This housing is a robot's elbow: it swings on the lower arm and carries the drives of axis 3 (elbow) and axis 4 (forearm roll). Origin where the axes cross; X forward along axis 4, Y left along axis 3, Z up.

- Reducer 3: pilot 140 H7, twelve M6 on 160 mm, seat at Y −68. The lower arm begins at Y −95, but its stop, 145 to 225 mm from axis 3, stands up to Y −80, and the housing passes over it.
- Motor 3: pilot 95 mm, four M8 on 130 mm, face at Y 5, 126 mm from axis 3, 87° below forward.
- Idler, 116 mm across: its axle's bore, 24 H7 from the right, lies 120 mm from axis 3, 52.4° below forward.
- Axis 4: a bearing nose joins at X 160. Gears of 127.4 mm on the axis and 85.4 mm at Y −8.5, Z 69.5. Motor pilot 40 mm at Y 38, Z 54.
- Cables run in along axis 3 and out along axis 4.
- Loads: 660 N·m about axis 3; 3.7 kN from a stop 176 mm out, either way.
- Both gear rooms hold oil. Light; 1,200 yearly.

Two gear rooms, a cable way and a stop in one light piece call for a casting. A356 in sand suits 1,200 a year and allows cores for the closed rooms. The reducer's seat and the face for the nose are then milled on the same piece, which keeps the two axes square.

The gear room of axis 3 has walls of 7 to 9 mm, since its outside is drafted and its inside is not. Round the reducer and its gear the wall is 25 to 29 mm. The wall under motor 3 is at least 14 mm. The gear case of axis 4 has 7 mm walls round its large gear, and lugs for the nose's screws and dowels. Behind that gear, from X 108 to 141, it is solid, up to 35 mm thick round the room, save low on the right, where the gear room of axis 3 reaches in and leaves a wall of 7 mm. The foundry must feed or chill both thick places, or they shrink and may leak oil.

A skirt runs round the reducer to Y −92, 3 mm short of the lower arm. From it an ear reaches forward about 210 mm from axis 3, with a flank on each side, so one ear serves both ends of the swing. A web ties it to the gear case. The housing's right face, at Y −78, passes the arm's stop with only 2 mm to spare. It stays as cast, so it must be gauged from the reducer's seat, and milled where it stands proud.

Bosses keep the M8 holes of motor 3 closed toward the oil.

The part in CadQuery (millimetres):

```python
"""Elbow housing."""

import math
import cadquery as cq


class Holes:
    """Holes in the face that looks toward side, at that level. steps: (diameter, depth from the face).
    kind tells what the last step is: "through", "blind", "tap", "tap through", "ream", "ream through" or "seat" (milled or bored).
    fits: the diameters that are H7. lead: the chamfer at the mouth of each."""

    def __init__(self, side, level, points, steps, kind="through", fits=(), lead=0):
        self.side, self.level, self.points, self.steps = side, level, points, steps
        self.kind, self.fits, self.lead = kind, fits, lead


class Gear:
    def __init__(self, module, teeth):
        self.pitch = module * teeth / 2


class Cycloid:
    """A cycloidal reducer; lengths count from its output face."""

    def __init__(self, case_circle, case_screws, pilot, seat):
        self.case_circle, self.case_screws, self.pilot, self.seat = case_circle, case_screws, pilot, seat


def polar(radius, angle, centre=(0, 0)):
    return centre[0] + radius * math.cos(math.radians(angle)), centre[1] + radius * math.sin(math.radians(angle))


def ring(circle, count, first=0, centre=(0, 0)):
    return [polar(circle / 2, first + 360 * k / count, centre) for k in range(count)]


def corners(u0, u1, v0, v1, r):
    """The four corner circles of a rounded rectangle."""
    return [(u1 - r, v0 + r, r), (u1 - r, v1 - r, r), (u0 + r, v1 - r, r), (u0 + r, v0 + r, r)]


def centred(size, r, centre=(0, 0)):
    return corners(*(at + side * length / 2 for at, length in zip(centre, size) for side in (-1, 1)), r)


def both_sides(half):
    """An outline that is symmetric about v = 0, from its half at negative v."""
    return half + [(u, -v, r) for u, v, r in half[::-1]]


def inset(circles, wall):
    return [(u, v, r - wall) for u, v, r in circles]


def included(a, b, opposite):
    """The angle between two sides of a triangle."""
    return math.degrees(math.acos((a * a + b * b - opposite * opposite) / (2 * a * b)))


def throw(centre, turn):
    """Which way an eccentric points, square to the way that it moves its gear; and the centre of its seat."""
    return turn, polar(-ECCENTRIC, turn, centre)


def mark(side, level, point, d=3, depth=0.5):
    """One of the two dots that stand in line when an axis is at zero."""
    return Holes(side, level, [point], [(d, depth)], "blind")


ORIGIN = [(0, 0)]
DRAFT = 1.5
PITCH = {3: 0.5, 4: 0.7, 5: 0.8, 6: 1, 8: 1.25, 10: 1.5, 12: 1.75}
PINION, IDLER, CENTRE_GEAR = Gear(2, 17), Gear(2, 56), Gear(2, 64)
ROLL_PINION, LAY_WHEEL, ROLL_GEAR = Gear(1, 14), Gear(1, 84), Gear(1, 126)
ECCENTRIC = 0.4
FLOAT = 0.3
IDLER_ARM, PINION_ARM = CENTRE_GEAR.pitch + IDLER.pitch, IDLER.pitch + PINION.pitch
LIGHT = Cycloid(160, 12, 140, 30)
TIGHT = 0.02
K5 = 0.01
GASKET = 1
LARGE = 115
LARGE_PILOT = 95
LARGE_CIRCLE = 130
SMALL_PILOT = 40
SMALL_CIRCLE = 63
AXLE_CIRCLE = 33
AXLE_SHANK = 24
AXLE_HEAD = 41
AXLE_BUSH = 23
AXLE_FLOOR = 65
SLOT_AT = 90


def axle_holes(side, level, turn, centre, above):
    """Where an idler's axle goes through the wall, and its bush into the wall behind the gear."""
    out = 1 if side[0] == "+" else -1
    return {"axle seat": Holes(side, level + out * above, [centre], [(AXLE_HEAD + 1, above), (AXLE_SHANK, above + 38)], "seat", (AXLE_SHANK,), 0.5),
            "axle foot": Holes(side, level - out * AXLE_FLOOR, [centre], [(AXLE_BUSH, 9)], "seat", (AXLE_BUSH,)),
            "axle screws": Holes(side, level, ring(AXLE_CIRCLE, 3, turn + SLOT_AT, centre), [(4, 8)], "tap")}


CARRIER_3 = -98
MOTOR_3_ARM, MOTOR_3_ANGLE, MOTOR_3_PAD = 126, -87, 5
MOTOR_3 = polar(MOTOR_3_ARM, MOTOR_3_ANGLE)
MOTOR_3_FOOT = centred((LARGE + 2, LARGE + 2), 12, MOTOR_3)
IDLER_3 = polar(IDLER_ARM, MOTOR_3_ANGLE + included(IDLER_ARM, MOTOR_3_ARM, PINION_ARM))
THROW_3 = throw(IDLER_3, math.degrees(math.atan2(IDLER_3[1], IDLER_3[0])) + 270)
DRUM = [(0, 0, 100), (13, -146, 80), (85, -100, 72)]
DRUM_RIGHT, WEB_LEFT, SKIRT, SKIRT_R, SKIRT_ROOT, CASE_3, DRUM_WALL = -78, -71, -92, 96, -60, CARRIER_3 + LIGHT.seat, -13
EAR, AXLE_PAD = (198, -38, 13), 2
EAR_HALF = [(70, -30, 22), (135, -40, -15), EAR]  # its flank lies 24.5 degrees off the forearm
HOOD_REAR = -175
HOOD_LOW = -56
HOOD_HIGH = 104
HOOD_DEPTH = 85
HOOD_SCREWS = [(x, z) for z in (HOOD_LOW + 6, HOOD_HIGH - 6) for x in (-125, 60)]
GEAR_WALL = 108
GEAR_FLOOR = 122
NOSE_FACE = 160
LAY_ANGLE = 97
LAY_SHAFT = polar(ROLL_PINION.pitch + ROLL_GEAR.pitch, LAY_ANGLE)
MOTOR_4 = polar(ROLL_PINION.pitch + LAY_WHEEL.pitch, -18, LAY_SHAFT)
ROLL_CASE = [(0, 0, 74), (*polar(SMALL_CIRCLE / 2, 0, MOTOR_4), 13), (*LAY_SHAFT, 53)]
NOSE_SCREWS = [(81, 66), (-67, 60), polar(76, 225), polar(76, 315), polar(55, 65, LAY_SHAFT), polar(55, 135, LAY_SHAFT)]  # all clear of the forearm
NOSE_DOWELS, CASE_LUG = [polar(77, 2), polar(54, 100, LAY_SHAFT)], 26
LAY_SEAT = 22 - K5
HOSE_BRACKET_SCREWS = [(0, -204), (30, -204)]
DRUM_PLUGS = [(94, -140), (-28, -193)]
HOUSING = {
    "reducer 3 seat": Holes("-Y", SKIRT, ORIGIN, [(178, CASE_3 - SKIRT), (LIGHT.pilot, 52)], "seat", (LIGHT.pilot,), 1),
    "reducer 3 screws": Holes("-Y", CASE_3, ring(LIGHT.case_circle, LIGHT.case_screws), [(6, 14)], "tap"),
    "sleeve seal": Holes("-Y", DRUM_WALL, ORIGIN, [(52, 7), (42, -DRUM_WALL)], "seat", (52,), 0.5),
    **axle_holes("-Y", DRUM_RIGHT, *THROW_3, AXLE_PAD),
    "motor 3 seat": Holes("+Y", MOTOR_3_PAD, [MOTOR_3], [(LARGE_PILOT + FLOAT, 4), (60, MOTOR_3_PAD - DRUM_WALL)], "seat"),
    "motor 3 screws": Holes("+Y", MOTOR_3_PAD, ring(LARGE_CIRCLE, 4, 45, MOTOR_3), [(8, 15)], "tap"),
    "hood screws": Holes("+Y", 0, HOOD_SCREWS, [(4, 8)], "tap"),
    "fixture holes": Holes("+Y", 0, HOOD_SCREWS[::2], [(3.3, -DRUM_WALL)]),
    "ear": Holes("-Y", SKIRT, [EAR[:2]], [(6.6, WEB_LEFT - SKIRT)]),
    "mark 3": mark("-Y", SKIRT, (0, 92)),
    "fixture boss": Holes("+Y", 0, [polar(67, -55, DRUM[1][:2])], [(8, -DRUM_RIGHT)]),
    "angle screws": Holes("+Y", 0, [(-52, -19), (-38, -19), (13, -44), (27, -44)], [(4, 8)], "tap"),
    "bracket screws": Holes("+Y", 0, HOSE_BRACKET_SCREWS, [(6, 13)], "tap"),
    "plug seats": Holes("+Y", 0, DRUM_PLUGS, [(16, 1.5)], "seat"),
    "oil plugs": Holes("+Y", -1.5, DRUM_PLUGS, [(8, -DRUM_WALL - 1.5)], "tap through"),
    "tube seal": Holes("+X", GEAR_FLOOR, ORIGIN, [(58, 7), (47, GEAR_FLOOR - GEAR_WALL)], "seat", (58,), 0.5),
    "lay bearing": Holes("+X", GEAR_FLOOR, [LAY_SHAFT], [(88, 0.5), (LAY_SEAT, 7), (16, 8)], "seat", (LAY_SEAT,), 0.5),
    "motor 4 seat": Holes("+X", GEAR_FLOOR, [MOTOR_4], [(SMALL_PILOT + FLOAT, GEAR_FLOOR - GEAR_WALL)], "seat", (SMALL_PILOT + FLOAT,)),
    "motor 4 screws": Holes("-X", GEAR_WALL, ring(SMALL_CIRCLE, 4, 0, MOTOR_4), [(5, 9)], "tap"),
    "nose screws": Holes("+X", NOSE_FACE, NOSE_SCREWS, [(6, 17)], "tap"),
    "nose dowels": Holes("+X", NOSE_FACE, NOSE_DOWELS, [(6 - TIGHT, 9)], "ream"),
}
ROLL_GEAR_AT = 144


def way(side):
    return tuple((1 if side[0] == "+" else -1) * (axis == side[1]) for axis in "XYZ")


def spot(side, level, point=(0, 0)):
    """The place on a face that looks toward side; point gives the two other coordinates."""
    k = "XYZ".index(side[1])
    at = (*point[:k], level, *point[k:])
    return cq.Plane(at, (0, 1, 0) if side[1] == "X" else (1, 0, 0), way(side)).location


def across(axis, level):
    """The sketch plane square to an axis."""
    return cq.Plane.named("YZ", (level, 0, 0)) if axis == "X" else cq.Plane.named("XZ", (0, level, 0))


def tangent_normals(circles):
    """Which way the straight after each circle of an outline looks."""
    return [math.degrees(math.atan2(b[1] - a[1], b[0] - a[0]) - math.acos((a[2] - b[2]) / math.dist(a[:2], b[:2])))
            for a, b in zip(circles, [*circles[1:], circles[0]])]


def outline(circles):
    """The wire of lines and arcs drawn anticlockwise round circles (u, v, r); a negative r is a hollow, 0 a corner."""
    if len(circles) == 1:
        (u, v, r), = circles
        return cq.Workplane("XY").moveTo(u, v).circle(r)
    normals = tangent_normals(circles)
    path = cq.Workplane("XY").moveTo(*polar(circles[0][2], normals[-1], circles[0][:2]))
    for k, (u, v, r) in enumerate(circles):
        before, after, following = normals[k - 1], normals[k], circles[(k + 1) % len(circles)]
        turn = (after - before) % 360 - 360 * (r < 0)
        if r:
            path = path.threePointArc(polar(r, before + turn / 2, (u, v)), polar(r, before + turn, (u, v)))
        path = path.lineTo(*polar(following[2], after, following[:2]))
    return path.close()


def prism(circles, axis, start, end, draft=0, edge=0):
    """An outline extruded along an axis from start to end, narrowing by draft, with its far edge rounded."""
    body = outline(circles).extrude(abs(end - start), taper=draft)
    if edge:
        body = body.faces(">Z").edges().fillet(edge)
    if (end > start) == (axis == "Y"):
        body = body.mirror("XY")
    return cq.Workplane(obj=body.val().moved(across(axis, start).location))


def turned(profile, at=cq.Location()):
    """A closed profile of (radius, z), revolved about Z."""
    body = cq.Workplane("XZ").polyline(profile).close().revolve(360, (0, 0, 0), (0, 1, 0))
    return cq.Workplane(obj=body.val().moved(at))


def drill_of(holes):
    """Diameter and full depth of the drill that makes the last step."""
    d, depth = holes.steps[-1]
    if holes.kind.startswith("tap"):
        return round(d - PITCH[d] + 0.001, 1), depth + 2 * PITCH[d]
    return (round(d - 0.2, 1), depth + 1) if holes.kind.startswith("ream") else (d, depth)


def hole_profile(holes):
    profile, top = [(0, 0)], 0
    for d, depth in holes.steps:
        lead = holes.lead * (d in holes.fits)
        profile += [(d / 2 + lead, -top), (d / 2, -top - lead)][not lead:] + [(d / 2, -depth)]
        top = depth
    if holes.kind in ("tap", "ream", "blind"):
        d, full = drill_of(holes)
        profile += [(d / 2, -top), (d / 2, -full)] * (full > top)
        top = full + d / 2 * math.tan(math.radians(20))
    return profile + [(0, -top)]


def cut(part, *features):
    """Takes holes and seats out of the part."""
    for holes in features:
        tool = turned(hole_profile(holes)).val()
        part = part.cut(cq.Workplane("XY").newObject([tool.moved(spot(holes.side, holes.level, p)) for p in holes.points]))
    return part


def elbow_skin():
    part = (
        prism(DRUM, "Y", 0, DRUM_RIGHT, DRAFT, 6)
        .union(prism([(0, 0, SKIRT_R)], "Y", SKIRT_ROOT, SKIRT, DRAFT))
        .union(prism([(86, -100, 66), (*EAR[:2], EAR[2] - 1), (70, -52, 22)], "Y", WEB_LEFT, DRUM_RIGHT, 3))
        .union(prism(both_sides(EAR_HALF), "Y", DRUM_RIGHT + 1, SKIRT, DRAFT))
        .union(prism(corners(90, NOSE_FACE - 4, -22, 22, 6), "Y", -66, DRUM_RIGHT, 3))  # ties the ear to the gear case
        .union(prism([(*THROW_3[1], AXLE_HEAD / 2 + 2.5)], "Y", DRUM_RIGHT + 1, DRUM_RIGHT - AXLE_PAD, 5))
        .union(prism(MOTOR_3_FOOT, "Y", 0, MOTOR_3_PAD, 5))
        .union(prism([(GEAR_WALL + 4, HOOD_LOW, 0), (GEAR_WALL + 4, HOOD_HIGH, 0), *corners(HOOD_REAR, 0, HOOD_LOW, HOOD_HIGH, 30)[2:]], "Y", 0, DRUM_WALL + 1, 3, 3))
        .union(prism(corners(-12, HOOD_DEPTH + GASKET + 1, HOOD_LOW - 1, HOOD_HIGH + 1, 9), "X", GEAR_WALL, GEAR_WALL + 10, 3, 4))
        .union(prism(ROLL_CASE, "X", NOSE_FACE, GEAR_WALL))
    )
    for lug in NOSE_SCREWS + NOSE_DOWELS:
        part = part.union(prism([(*lug, 8)], "X", NOSE_FACE, NOSE_FACE - CASE_LUG, 1, 3))
    return part.union(prism(corners(-44, 0, -40, 40, 10), "X", GEAR_WALL + 2, 80))


def elbow_rooms():
    """The gear rooms of axes 3 and 4, and the way for the harness into the roll tube."""
    drum = (
        prism(inset(DRUM, 9), "Y", DRUM_WALL, DRUM_RIGHT + 8, 0, 4)
        .cut(prism([(0, 0, SKIRT_R)], "Y", 0, SKIRT))
        .cut(prism([(*IDLER_3, 29)], "Y", DRUM_RIGHT + 38, SKIRT))
        .cut(prism(ROLL_CASE, "X", NOSE_FACE, ROLL_GEAR_AT - 10))
        .cut(turned([(0, 70), (32, 70), (32, GEAR_WALL), (46, GEAR_WALL + 6), (46, NOSE_FACE), (0, NOSE_FACE)], spot("+X", 0)))
        .cut(prism([(*HOUSING["fixture boss"].points[0], 10)], "Y", 0, SKIRT))
        .union(prism([(0, 0, 74), (*MOTOR_3, 50), (*IDLER_3, 61.5), (80, -24, -8)], "Y", DRUM_WALL, DRUM_RIGHT + 38))
    )
    for screw in HOUSING["motor 3 screws"].points:  # bosses keep the screw holes out of the oil
        drum = drum.cut(prism([(*screw, 9)], "Y", 0, DRUM_WALL - 3.5, 0, 2))
    for x, z in HOSE_BRACKET_SCREWS:
        drum = drum.cut(prism([(x, z, 8), (x, z - 14, 8)], "Y", 0, DRUM_WALL - 8))
    case = (
        prism(inset(ROLL_CASE, 7), "X", NOSE_FACE, ROLL_GEAR_AT - 3)
        .union(prism(inset([(0, 0, 46), *ROLL_CASE[1:]], 7), "X", NOSE_FACE, GEAR_FLOOR))
    )
    return drum, case, turned([(0, 84), (16, 84), (25, 96), (25, GEAR_WALL), (0, GEAR_WALL)], spot("+X", 0))


part = elbow_skin()
for room in elbow_rooms():
    part = part.cut(room)

result = cut(part, *HOUSING.values())
```
